Each end of a wound stator core needs an insulating piece that carries the coils' end turns. Core face z = 0, outward positive; radii from the axis.

- Twelve teeth 5.6 mm wide; slots from radius 23.2 to 33.2 mm, mouths 2.5 mm. Bore 44 mm, with a rotor inside.
- A 0.25 mm liner in each slot keeps the wire off the iron, and stands 2.5 mm out of the core.
- Six pegs, 1.5 mm across and 0.25 mm high, at radius 34 on alternate teeth.
- A needle lays 43 turns of 0.67 mm wire round each tooth.
- The core has a bottom groove 4.4 mm wide, floor at radius 35.4, to locate the piece.
- Front end: passes a 73 mm housing bore and guides a 3 mm pin into the core's top groove. A steel disc 68 mm across lies ahead of it, from z = 9.5.
- Rear end: holds 24 barbed pins of 0.8 mm at radius 34.5, 5.5° either side of each tooth, and a 1.6 mm board at z = 8 that fits one way only.
- 155 °C. 60,000 a year, preferably from one tool.

Front and rear ask for different details, but none conflict, so one moulding carries them all and serves both ends. PPS-GF40 fills thin walls and keeps its shape at 155 °C.

A 2 mm plate covers the core; its openings match the slots and let the liners through. Over each tooth a bridge rises to 3.2 mm with 0.8 mm edges, so the wire bends without a sharp corner. An inner wall 6 mm high and an outer one of 5.8 mm hold the turns; gaps in the inner wall let the needle through.

The rim is 72.6 mm across and passes the 73 mm bore. A tongue drops 1.5 mm into the bottom groove. At the top a funnel narrows from 6.4 to 3.2 mm and leads the pin in.

Twelve stands carry the board at 8 mm, and three lugs at uneven angles let it fit only one way. At the front the same lugs reach 9.6 mm, and pass the steel disc 0.75 mm outside its rim. The pin holes are 2.4 mm deep with just 0.01 mm of press, since this plastic is brittle.

CAD program (FreeCAD, mm):

```python
"""End insulator."""

import math
import FreeCAD as App
import Part
from FreeCAD import Vector

FRAME = 80
SLOTS = 12
PEG_D = 1.5
PEG_HIGH = 0.25
STATOR_PEG_RADIUS = 34
STATOR_D = 74
STATOR_BORE = 44
PIN_D = 3
PIN_PLAY = 0.1
PIN_GROOVE_DEPTH = 1.6
TONGUE_WIDTH, TONGUE_LENGTH, FUNNEL_WIDTH = 4.2, 1.5, 6.4  # an insulator's tongue lies in a second groove; its funnel leads the pin into the first
TOOTH_WIDTH, SLOT_MOUTH, SLOT_NEAR, SLOT_FLOOR, SLOT_CORNER, SLOT_FLOOR_R = 5.6, 2.5, 23.2, 33.2, 0.5, 7  # the floor is square to each tooth
INSULATOR_D, INSULATOR_PLATE, BRIDGE_HIGH, BRIDGE_R = 72.6, 2, 3.2, 0.8
GATE_FLAT = 35.8  # keeps the gate's stub clear of the housing
OUTER_WALL_HIGH, INNER_WALL_RADII, INNER_WALL_HIGH = 5.8, (22.1, 23.2), 6
STAND_RADIUS, STAND_SIZE, STAND_HIGH = 35.3, (1.4, 5), 8  # twelve carry the winding board
BOARD_LUG_ANGLES, BOARD_LUG_SIZE = (135, 225, 345), (1.1, 3)  # uneven, so that the board fits one way
TERMINAL_D = 0.8
TERMINAL_DEPTH = 2.4
TERMINAL_RADIUS = 34.5
TERMINAL_ANGLE = 5.5
TERMINAL_PRESS = 0.01  # slight, for the brittle PPS: their barbs hold the pins
BOARD_THICK = 1.6


def polar(radius, angle):
    return radius * math.cos(math.radians(angle)), radius * math.sin(math.radians(angle))


def pattern(radius, first, count):
    return [polar(radius, first + 360 / count * k) for k in range(count)]


STATOR_PEGS = pattern(STATOR_PEG_RADIUS, 0, SLOTS // 2)
TERMINALS = [polar(TERMINAL_RADIUS, 360 / SLOTS * k + side * TERMINAL_ANGLE) for k in range(SLOTS) for side in (-1, 1)]
TOOTH_ANGLES = [360 / SLOTS * k for k in range(SLOTS)]
SLOT_ANGLES = [180 / SLOTS + angle for angle in TOOTH_ANGLES]


def outline(corners):
    """A face through corners (x, y), or (x, y, radius) where they are rounded."""
    points, turns = [Vector(c[0], c[1], 0) for c in corners], []
    for k, corner in enumerate(corners):
        here = points[k]
        back, on = (points[k - 1] - here).normalize(), (points[(k + 1) % len(points)] - here).normalize()
        radius, half = corner[2] if len(corner) == 3 else 0, back.getAngle(on) / 2
        reach, bulge = radius / math.tan(half), radius / math.sin(half) - radius
        turns.append([here + back * reach, here + (back + on).normalize() * bulge, here + on * reach] if radius else [here])
    edges = []
    for turn, following in zip(turns, turns[1:] + turns[:1]):
        if len(turn) == 3:
            edges.append(Part.Arc(*turn).toShape())
        edges.append(Part.LineSegment(turn[-1], following[0]).toShape())
    return Part.Face(Part.Wire(edges))


def profile(y, *corners):
    """A section at y through corners (x, z)."""
    points = [Vector(x, y, z) for x, z in corners]
    return Part.Face(Part.makePolygon(points + points[:1]))


def loft(low, z_low, high, z_high):
    """A solid between two polygons of corners (x, y)."""
    wires = []
    for corners, z in ((low, z_low), (high, z_high)):
        points = [Vector(x, y, z) for x, y in corners]
        wires.append(Part.makePolygon(points + points[:1]))
    return Part.makeLoft(wires, True, True)


def block(center, size, z, height, taper):
    """A block on a rectangle around center, drawn in by taper degrees along its height."""
    def rectangle(inset):
        x, y = size[0] / 2 - inset, size[1] / 2 - inset
        return [(center[0] + i * x, center[1] + j * y) for i, j in ((-1, -1), (1, -1), (1, 1), (-1, 1))]

    return loft(rectangle(0), z, rectangle(abs(height) * math.tan(math.radians(taper))), z + height)


def around(shape, angles):
    """Copies of a shape, turned about the axis."""
    return [shape.rotated(Vector(0, 0, 0), Vector(0, 0, 1), angle) for angle in angles]


HALF_PITCH = math.pi / SLOTS
GROOVE_RADIUS = STATOR_D / 2 - PIN_GROOVE_DEPTH


def slot_half(x, inset=0):
    """Half the width of a slot at x along its middle line."""
    return x * math.tan(HALF_PITCH) - (TOOTH_WIDTH / 2 + inset) / math.cos(HALF_PITCH)


def slot_wall(inset=0):
    """One side of a slot that lies along +x, from under the tooth's tip to the middle of the floor."""
    near, floor = SLOT_NEAR + inset, SLOT_FLOOR - inset
    root = floor * math.cos(HALF_PITCH) + (TOOTH_WIDTH / 2 + inset) * math.sin(HALF_PITCH)
    return [(near, slot_half(near, inset), SLOT_CORNER - inset), (root, slot_half(root, inset), SLOT_CORNER - inset), (floor / math.cos(HALF_PITCH), 0, SLOT_FLOOR_R - inset)]


def both_sides(half):
    return half + [(x, -y, *radius) for x, y, *radius in half[::-1] if y]


def slot_corners():
    """A slot with its mouth, which reaches into the bore."""
    return both_sides([(STATOR_BORE / 2 - 1, SLOT_MOUTH / 2), (SLOT_NEAR, SLOT_MOUTH / 2, 0.3), *slot_wall()])[::-1]


(c, d), rim = INNER_WALL_RADII, INSULATOR_D / 2
insulator = Part.makeCone(rim, rim - 0.1, OUTER_WALL_HIGH)
gate = profile(-rim, (GATE_FLAT, 0), (FRAME, 0), (FRAME, OUTER_WALL_HIGH), (GATE_FLAT - 0.1, OUTER_WALL_HIGH))
insulator = insulator.cut(gate.extrude(Vector(0, 2 * rim, 0)))

flat = SLOT_FLOOR + 0.05
flat_top = flat + OUTER_WALL_HIGH * math.tan(math.radians(0.75))
insulator = insulator.cut(loft(
    pattern(flat / math.cos(HALF_PITCH), 180 / SLOTS, SLOTS), INSULATOR_PLATE,
    pattern(flat_top / math.cos(HALF_PITCH), 180 / SLOTS, SLOTS), INSULATOR_PLATE + OUTER_WALL_HIGH))

insulator = insulator.fuse(Part.makeCone(d, d - 0.07, INNER_WALL_HIGH - INSULATOR_PLATE, Vector(0, 0, INSULATOR_PLATE)))
insulator = insulator.cut(Part.makeCone(c, c + 0.1, INNER_WALL_HIGH)).removeSplitter()

section = outline([(-TOOTH_WIDTH / 2, INSULATOR_PLATE), (TOOTH_WIDTH / 2, INSULATOR_PLATE), (TOOTH_WIDTH / 2 - 0.05, BRIDGE_HIGH, BRIDGE_R), (0.05 - TOOTH_WIDTH / 2, BRIDGE_HIGH, BRIDGE_R)])
section.Placement = App.Placement(Vector(d - 0.6, 0, 0), App.Rotation(Vector(1, 1, 1), 120))  # x to y, y to z
bridge = section.extrude(Vector(SLOT_FLOOR - d + 1.2, 0, 0))
insulator = insulator.fuse(around(bridge, TOOTH_ANGLES)).removeSplitter()

slot = outline(slot_corners()).extrude(Vector(0, 0, INSULATOR_PLATE))
insulator = insulator.cut(around(slot, SLOT_ANGLES))

# the needle's ways through the inner wall
way = block((c + 0.5, 0), (3, SLOT_MOUTH + 0.6), INSULATOR_PLATE, INNER_WALL_HIGH, -1)
insulator = insulator.cut(around(way, SLOT_ANGLES))

stand = block((STAND_RADIUS, 0), STAND_SIZE, OUTER_WALL_HIGH, STAND_HIGH - OUTER_WALL_HIGH, 1)
insulator = insulator.fuse(around(stand, SLOT_ANGLES))
lug = block((STAND_RADIUS, 0), BOARD_LUG_SIZE, STAND_HIGH, BOARD_THICK, 2)
insulator = insulator.fuse(around(lug, BOARD_LUG_ANGLES))

tongue_depth = rim - GROOVE_RADIUS - 0.07
tongue = block((0, -GROOVE_RADIUS - tongue_depth / 2), (TONGUE_WIDTH, tongue_depth), 0, -TONGUE_LENGTH, 1)
insulator = insulator.fuse(tongue).removeSplitter()

throat = PIN_D / 2 + PIN_PLAY
funnel = profile(GROOVE_RADIUS, (-throat, 0), (throat, 0), (FUNNEL_WIDTH / 2, OUTER_WALL_HIGH), (-FUNNEL_WIDTH / 2, OUTER_WALL_HIGH))
insulator = insulator.cut(funnel.extrude(Vector(0, PIN_GROOVE_DEPTH, 0)))

insulator = insulator.cut([Part.makeCylinder(PEG_D / 2 + 0.25, 2 * PEG_HIGH, Vector(x, y, 0)) for x, y in STATOR_PEGS])
insulator = insulator.cut([
    Part.makeCylinder((TERMINAL_D - TERMINAL_PRESS) / 2, TERMINAL_DEPTH, Vector(x, y, OUTER_WALL_HIGH - TERMINAL_DEPTH))
    for x, y in TERMINALS])

result = insulator.removeSplitter()
Part.show(result)
```
